Mast foot, 200 a year: it joins a robot's lifting mast to the steel deck. x runs forward from the rear wall plane, y from the centre line, z from the deck.

On top: two steel box columns, 100 × 50, centred at (124, ±125); the ball screw's lower housing at (62, 0), four M5 threads on a 56 circle at 45°, and 6.6 mm holes in its own flange that let it float; two M6 buffers at (15.5, ±60).

Below: deck threads M10 at (35, ±80), (35, ±170), (205, ±115) and (205, ±165); 8 mm dowels at (25, ±125).

Through it: a steering motor, 70 square at (154, 42), and its neighbour's lead at (154, 85).

A cover panel lies against x = 1.5, with M5 screws at y −41 and 23, 9 above the deck. Cables rise from x = 225; the tower's skin is at y ±203.5.

The lift tips the mast rearward with 271 N m and can hit the buffers with 5.1 kN.

Everything here is a hole pattern in one flat plate, so it is laser-cut from S235, which also welds to the columns. It is 15 mm thick, which leaves room for M5 threads in its rear edge.

The plate runs from x = 1.5, where the panel seats, to 220, short of the cables, and is 380 wide. The bolt rows lie 170 apart, in front of and behind the columns. The tipping moment puts 271 / 0.17 = 1.6 kN on four M10 bolts, which is little.

One dowel has a round hole. The other has a slot 8 × 12 along y, so an error in their 250 mm spacing does not jam them. The motor and lead pass an opening of 78 × 88 that ends 6 mm from the column.

The round dowel hole, the slot's final width and the screw housing's threads are made after welding, from the rail seats. The dowels set how the rails stand on the deck, and a laser-cut edge is too rough to fit them, so the laser cuts the slot only 7 wide. The screw must stand parallel to the rails: its housing floats 0.8 mm each way on its M5 screws, which are tightened with the carriage at the bottom.

The model, in build123d:

```python
"""Mast foot."""

import math
from build123d import *

DECK_Z = 290
SKIN = 1.5
DECK_SKIN = 2
HEAVY = 15
FACING = 1  # what is milled off a seat
DOWEL_SLOT = 4  # of two dowels, one stands in a round hole and one in a slot that is so much longer
DECK_PLATE_TOP = DECK_Z - DECK_SKIN
WHEEL_AT = (154, 150)
STEER_OPENING_AT, STEER_OPENING = (WHEEL_AT[0], 50), (78, 92)
LIFT_X = 62
FOOT_LENGTH = 220
FOOT_HALF = 190
FOOT_BOLTS = [(x, s * y) for x, y in ((205, 165), (205, 115), (35, 80), (35, 170)) for s in (-1, 1)]
FOOT_DOWELS = [(25, y) for y in (125, -125)]
HEAD_Z = 1450
BLOCK_H = 40
CARRIAGE_X = LIFT_X - BLOCK_H
CARRIAGE_BACK = CARRIAGE_X + FACING
TAIL_PCD = 56
BUFFERS = [(CARRIAGE_BACK - HEAVY / 2, y) for y in (-60, 60)]
RIB_SCREW = 32
MIDDLE_RIB_Y = -9
MIDDLE_RIB_SCREWS_Z = (DECK_Z + 7, HEAD_Z + HEAVY / 2)
FOOT_EDGE_SCREWS, HEAD_EDGE_SCREWS = ([(MIDDLE_RIB_Y + y, z) for y in (-RIB_SCREW, RIB_SCREW)] for z in MIDDLE_RIB_SCREWS_Z)
PITCH = {3: 0.5, 4: 0.7, 5: 0.8, 6: 1, 8: 1.25, 10: 1.5, 12: 1.75}
CLEAR = {3: 3.4, 4: 4.5, 5: 5.5, 6: 6.6, 8: 9, 10: 11}
UP = (0, 0, 1)
NX = (-1, 0, 0)
HIGH = (Align.CENTER, Align.CENTER, Align.MAX)


def seat(point, way, x_dir=None):
    """A place whose z points along way."""
    return Plane(origin=point, x_dir=x_dir, z_dir=way).location


def level(points, z, way=UP):
    return [seat((x, y, z), way) for x, y in points]


def circle(pcd, count, start=0, about=(0, 0)):
    turns = [math.radians(start + 360 * k / count) for k in range(count)]
    return [(about[0] + pcd / 2 * math.cos(t), about[1] + pcd / 2 * math.sin(t)) for t in turns]


def shifted(points, by):
    return [(x + by[0], y + by[1]) for x, y in points]


def drill(places, d, depth):
    with Locations(*places):
        Cylinder(d / 2, depth, align=HIGH, mode=Mode.SUBTRACT)


def tap_blind(places, d, depth):
    drill(places, d, depth)
    drill(places, round(d - PITCH[d], 1), depth + 3 * PITCH[d])


def round_ended(start, end, half, radius):
    """A plan that is square at start and has round corners at end."""
    with BuildSketch() as plan:
        with Locations(((start + end) / 2, 0)):
            Rectangle(end - start, 2 * half)
        fillet(plan.vertices().group_by(Axis.X)[-1], radius)
    return plan.sketch


TAIL_SCREWS = circle(TAIL_PCD, 4, 45)

with BuildPart() as foot:
    with BuildSketch():
        add(round_ended(SKIN, FOOT_LENGTH, FOOT_HALF, 15))
        with Locations(STEER_OPENING_AT):
            RectangleRounded(STEER_OPENING[0], STEER_OPENING[1] - 4, 6, mode=Mode.SUBTRACT)
        with Locations(FOOT_DOWELS[1]):
            SlotCenterToCenter(DOWEL_SLOT, 8, rotation=90, mode=Mode.SUBTRACT)
    extrude(amount=HEAVY)
    drill(level(FOOT_BOLTS, HEAVY), CLEAR[10], HEAVY)
    drill(level(FOOT_DOWELS[:1], HEAVY), 8, HEAVY)
    drill(level(BUFFERS, HEAVY), 6, HEAVY)
    drill(level(shifted(TAIL_SCREWS, (LIFT_X, 0)), HEAVY), 5, HEAVY)
    tap_blind([seat((SKIN, y, z - DECK_PLATE_TOP), NX) for y, z in FOOT_EDGE_SCREWS], 5, 10)

result = foot.part
```
